- Backs a lamp board in a closed bench unit and passes its heat to the air below.
- Board: 150 x 152 mm, 1.6 mm glass-epoxy, lying on a soft 0.5 mm thermal pad of the same outline. Its LEDs are up to 23.5 mm apart and turn at most 5.4 W into heat.
- Supports: four posts, 4.2 mm across with M3 threads, at x = ±44 and y = ±57 from the board's centre. Their tops are 8.8 mm above a steel floor, and cables run through that gap.
- Room: 160 x 156 mm.
- Surroundings up to 40 °C, dry.
- 1,500 a year.

The heat is modest, 5.4 W over 228 cm², but glass-epoxy hardly carries it sideways. Between LEDs 23.5 mm apart the bare laminate would differ by 237 W/m² x 0.0235² / (8 x 0.3 x 0.0016) = 34 K, its copper left out. The same sum for 1.5 mm of aluminium gives less than 0.1 K.

Half a millimetre would therefore do for heat. The 1.5 mm is for stiffness: the sheet must keep the pad pressed between screws that are 88 and 114 mm apart.

The plate is flat, laser-cut 5052 with the board's outline, so no LED lies beyond it. Corners are rounded to 3 mm. Four 3.4 mm holes pass the M3 screws. They leave only a 0.4 mm ring on each post, so most of the heat has to leave from the underside into the air.

The part in build123d (millimetres):

```python
"""Heat spreader."""

from build123d import *

def grid(xs, ys):
    return [(x, y) for x in xs for y in ys]


def both(value, about=0):
    return about - value, about + value


LED_L = 150
LED_W = 152
SPREADER_T = 1.5
LED_SCREWS = grid(both(44), both(57))
length = LED_L
width = LED_W
thickness = SPREADER_T
radius = 3
holes = LED_SCREWS
hole_d = 3.4

with BuildPart() as part:
    with BuildSketch():
        RectangleRounded(length, width, radius)
        if holes:
            with Locations(holes):
                Circle(hole_d / 2, mode=Mode.SUBTRACT)
    extrude(amount=thickness)

result = part.part
```
